- Lower leg and foot of a walking toy. Datum: knee axis on the middle plane; x outward, y up.
- The knee turns on two 4.5 mm pegs that reach 9.5 mm from the middle plane.
- The thigh's nose goes inside this part: 11.4 mm wide, 13.4 mm over its knee hubs, reaching 7 mm above, 7 mm outboard and 35 mm below the axis.
- A push rod drives it through a 2.5 mm tubular rivet at (-0.6, -29.6), set over 20.2 mm. The swing against the thigh is about ±10°.
- The foot meets the floor 112 mm below the knee.
- Armour clips need two openings, 5.6 mm wide and 6 mm high, in the outer face at y -77.3 and -94.
- Load: 8.7 N at the foot in any direction, so 33 N at the rivet.
- Most visible part of the toy; it gets knocked and dropped. 300,000 a year.

The thigh's nose has to sit inside and swing, so the shin is a channel, open toward the body from the top to the foot. Two mould slides form its sides. ABS takes knocks and needs no paint.

The cheeks are a little over 2 mm thick and 18.4 mm apart over their outer faces. At the knee they leave 0.2 mm on each side of the thigh's hubs. Raised pads thicken them to about 3.6 mm round the pegs and 3.2 mm round the rivet, where the load enters. The peg holes are 4.8 mm.

In the slim part, 32 mm above the floor, 8.7 N acts on a 32 mm lever. Two cheeks about 17 mm deep carry that at under 1.5 MPa, so stiffness and mould filling set the wall, not strength.

The foot is closed by a floor about 2 mm thick with rounded inner edge. Two windows in the outer wall take the armour clips. They narrow inward by 1° a side from a sketch that stands clear of the wall. Sketches of 5.6 x 6 mm would leave only about 5.3 x 5.7 mm in the upper and 5.1 x 5.5 mm in the lower, so the sketches are 6 x 6.4 mm for the upper and 6.2 x 6.6 mm for the lower. That leaves the clips at least their 5.6 x 6 mm right through the wall. A raised arrow marks this kind of leg for the assembler.

CAD program (CadQuery, mm):

```python
"""Shin B. The origin lies on the middle plane, 2.5 inboard of the knee axis and 25 below it."""

from math import cos, radians, sin, tan
import cadquery as cq

RIB = 1.2
DRAFT = 1.0
FINE_DRAFT = 0.6  # ribs, bores and long cores
LEAD_IN = 0.3
LINE_W, LINE_DEPTH = 0.7, 0.3  # panel lines
KNEE_D = 4.5
RIVET_D = 2.5
SHIN_KNEE = (2.5, 25)
SHIN_RIVET = (1.9, -4.6)
SHIN_HALF, SHIN_ROOM_HALF, SHIN_CHAMFER, SHIN_RELIEF = 9.2, 7.2, 2.3, 0.9
FOOT_R = 2
SHIN_BACK = [(2.5, 37.5), (14.5, 37), (29.5, 28.5), (35.3, 12.5), (24.5, -39, "arc"), (3.9, -86.8)]
SHIN_BELLY = [(-3.9, -87), (0.8, -64), (-0.5, -60), (1.5, -55), (1.9, -35, "arc"), (-1, -11)]
SHIN_CHEEK = [(-1, -9.3), (-15.5, -4.5), (-16.5, 4), (-10.5, 13), (-10.5, 21), (-5.8, 27.8, "arc"), (2.5, 30.4)]
SHIN_ROOM = [(-25, 36.2), (14, 35.2), (28, 27.2), (33.2, 12.4), (22.4, -38.4, "arc"), (2.6, -84.8), (-25, -85.4)]
CREST, CREST_HALF = [(4, 33), (4, 41), (16, 40.5), (26.5, 34.3), (27.8, 28.5), (20, 28.5)], 4.3
CREST_ROOM = [(-25, 30), (-25, 40), (15.5, 38.8), (24.6, 33.3), (25.4, 28), (20, 25)]
CREST_SLIT = (4.5, 5.6, 31.3, 36.3)  # across from and to, up from and to
SHIN_DISC = (0.2, 19.3, 9.9)
SHIN_DISH = (3.2, 0.5, 205, 190)  # round the disc: width, depth, from which angle and how far
SHIN_STRAP = [(-15.4, 1.1), (0.5, -1.9), (0.5, -7.5), (-14.9, -4)]  # raised, from the rivet of B to the tip of its cheek
SHIN_NOTCHES = (22.5, 18.3, 14.1)
SHIN_PANEL = [(6, 10), (6, -21), (3, -27), (3, -72)]  # across, up
SHIN_DIMPLE = [(4.3, -1), (2.6, -15.5)]
SHIN_WINDOWS = [(-52.3, 6, 6.4), (-69, 6.2, 6.6)]  # for clip-on armour: y, width and height of the sketch; the draft leaves 5.6 x 6 inside the wall
SHIN_POCKET = [(14, -14), (20, -7.8), (21, -21), (14, -25.3)]
SHIN_LINES = [[(14.5, -5.5), (9, -12), (9, -26), (12.3, -30), (10.8, -45), (3.6, -48)], [(3.8, -43), (10, -40)], [(3.7, -45.5), (9.8, -42.8)],
              [(10.8, -49), (13.3, -46.7), (15.6, -48.7)], [(12, -50.7), (13.3, -49.4), (14.8, -50.7)], [(3.6, -50.3), (8.3, -48.3)],
              [(7.7, -60), (4.4, -68.5)], [(3.4, -73), (0.2, -82)], [(3.3, -61), (2.5, -66)], [(10, -61.5), (7.5, -68)]]
SHIN_LOOPS = [[(8.7, -50.5), (11.8, -53), (11, -57.5), (7.7, -60), (5.5, -57), (6.4, -52.5)], [(4.4, -68.5), (5.2, -70.5), (3.4, -73), (2.2, -71)]]
CHEEK_LINES = [[(-7.5, 4.3), (-4, 0.6)], [(-3.7, 4.3), (0.3, 0)], [(0.1, 4.3), (4.5, -0.4)], [(-10, 7.5), (-6, 5.7), (6.3, 5.7), (10.5, -1.5), (6.5, -8)]]
SHIN_BADGE = (20.3, 6, 6)  # ringed arrow that marks a B leg


def polar(length, angle, origin=(0, 0)):
    return origin[0] + length * cos(radians(angle)), origin[1] + length * sin(radians(angle))


def outline(points, plane="XY", origin=(0, 0, 0)):
    """A closed wire. (x, y, "arc") is a point on an arc between its neighbours."""
    wire = cq.Workplane(plane, origin=origin).moveTo(*points[0][:2])
    for before, point in zip(points, points[1:]):
        if before[2:] == ("arc",):
            wire = wire.threePointArc(before[:2], point[:2])
        elif point[2:] != ("arc",):
            wire = wire.lineTo(*point[:2])
    return wire.close()


def both_sides(half):
    """A symmetric outline from its right half."""
    return half + [(-x, y) for x, y in half[::-1]]


def stroke(line, origin, width=LINE_W):
    """The outline of a panel line along an open polygon."""
    points = [cq.Vector(*p) for p in line]
    ways = [(b - a).normalized() for a, b in zip(points, points[1:])]
    mitres = [(a + b).cross(cq.Vector(0, 0, 1)) * (width / 2 / (1 + a.dot(b))) for a, b in zip(ways[:1] + ways, ways + ways[-1:])]
    edge = [p + m for p, m in zip(points, mitres)] + [p - m for p, m in zip(points, mitres)][::-1]
    return outline([(p.x, p.y) for p in edge], origin=origin)


def post(at, z0, z1, d, draft=0):
    """A boss or the core of a hole, d across at z0, that narrows by its draft toward z1."""
    height = abs(z1 - z0)
    base, way = cq.Vector(*at, z0), cq.Vector(0, 0, 1 if z1 > z0 else -1)
    if draft:
        return cq.Workplane(obj=cq.Solid.makeCone(d / 2, d / 2 - height * tan(radians(draft)), height, base, way))
    return cq.Workplane(obj=cq.Solid.makeCylinder(d / 2, height, base, way))


def shin_wedge(half):
    """A slab that narrows outward by the draft."""
    lean = 65 * tan(radians(FINE_DRAFT))
    return outline([(-25, -half), (40, lean - half), (40, half - lean), (-25, half)], "XZ").extrude(100, both=True)


disc_x, disc_y, disc_r = SHIN_DISC
dish_w, dish_depth, dish_from, dish_arc = SHIN_DISH
face, top = (0, 0, SHIN_HALF), SHIN_HALF + SHIN_RELIEF
mould_line = [(-25, 38.6), *SHIN_BACK[1:-1], (-2, -98), (-25, -98)]

rooms = outline(SHIN_ROOM).extrude(SHIN_HALF, both=True).intersect(shin_wedge(SHIN_ROOM_HALF))
crest = outline(CREST).extrude(SHIN_HALF, both=True).intersect(shin_wedge(CREST_HALF + 0.4))
crest_room = outline(CREST_ROOM).extrude(SHIN_HALF, both=True).intersect(shin_wedge(CREST_HALF - RIB))

# one half of the shell
profile = [(2.5, 45), (40, 45), (40, -86), SHIN_BACK[-1]] + SHIN_BELLY + SHIN_CHEEK
side_view = (
    outline(profile)
    .extrude(SHIN_HALF)
    .edges(cq.selectors.NearestToPointSelector((*SHIN_BELLY[0], SHIN_HALF / 2)))
    .fillet(FOOT_R)
)
part = outline(mould_line).extrude(SHIN_HALF).faces(">Z").chamfer(SHIN_CHAMFER).intersect(side_view)

for y in SHIN_NOTCHES:
    (x0, y0), (x1, y1) = SHIN_BACK[2:4]
    x = x0 + (x1 - x0) * (y - y0) / (y1 - y0)
    notch = [(x + 2, 3), (x - 0.6, 3), (x - 0.6, 6.5), (x - 3, 8.8), (x - 4.6, 8.8), (x - 4.6, 11), (x + 2, 11)]
    part = part.cut(outline(notch, "XZ", (0, y, 0)).extrude(0.9, both=True))

dish = (
    outline([(disc_r - 1, -dish_depth), (disc_r, -dish_depth), (disc_r + dish_w, 0), (disc_r - 1, 0)], "XZ")
    .revolve(dish_arc, (0, 0, 0), (0, 1, 0))
    .rotate((0, 0, 0), (0, 0, 1), dish_from)
    .translate((disc_x, disc_y, SHIN_HALF))
)
part = (
    part.cut(dish)
    .union(post((disc_x, disc_y), SHIN_HALF - dish_depth, top, 2 * disc_r + dish_depth, 35))
    .union(post(SHIN_KNEE, SHIN_HALF, top + 0.4, 9, 25))
    .union(post(SHIN_RIVET, SHIN_HALF, top, 7, 25))
    .cut(outline(SHIN_POCKET, origin=face).extrude(-0.5))
)

for loop in SHIN_LOOPS:
    island = outline(loop, origin=face).offset2D(-LINE_W / 2, "intersection").extrude(-LINE_DEPTH)
    part = part.cut(outline(loop, origin=face).offset2D(LINE_W / 2, "intersection").extrude(-LINE_DEPTH).cut(island))
for line in SHIN_LINES + CHEEK_LINES:
    part = part.cut(stroke(line, face).extrude(-LINE_DEPTH))

badge_r = SHIN_BADGE[2] - 0.5
ring = cq.Workplane("XY", origin=(*SHIN_BADGE[:2], SHIN_HALF)).circle(badge_r + 0.55).circle(badge_r - 0.55).extrude(0.4)
arrow = outline([polar(3.8, a, SHIN_BADGE[:2]) for a in (85, 205, 325)], origin=face).extrude(0.4)
part = part.union(outline(SHIN_STRAP, origin=face).extrude(0.5, taper=30)).union(ring).union(arrow)

part = (
    part.cut(post(SHIN_KNEE, top + 0.4, 5, KNEE_D + 0.3))
    .cut(post(SHIN_KNEE, top + 0.4, top + 0.4 - LEAD_IN, KNEE_D + 0.3 + 2 * LEAD_IN, 45))
    .cut(post(SHIN_RIVET, top, 5, RIVET_D + 0.1))
)

# both halves, hollowed
part = part.union(part.mirror("XY")).union(crest).cut(rooms).cut(crest_room)

# panel and dimple of the outer face
for shape, depth in ((SHIN_PANEL, 0.4), (SHIN_DIMPLE, 0.8)):
    core = outline(mould_line).offset2D(-depth, "intersection").extrude(SHIN_HALF, both=True)
    part = part.cut(outline(both_sides(shape), "ZY").extrude(-40).cut(core))

for y, width, height in SHIN_WINDOWS:
    sketch = cq.Sketch().rect(width, height).vertices().fillet(0.6)
    part = part.cut(cq.Workplane("ZY", origin=(26, y, 0)).placeSketch(sketch).extrude(22, taper=DRAFT))

z0, z1, y0, y1 = CREST_SLIT
slits = (
    cq.Workplane("ZY", origin=(14, 0, 0))
    .pushPoints([(side * (z0 + z1) / 2, (y0 + y1) / 2) for side in (1, -1)])
    .rect(z1 - z0, y1 - y0)
    .extrude(-14)
)
result = part.cut(slits)
```
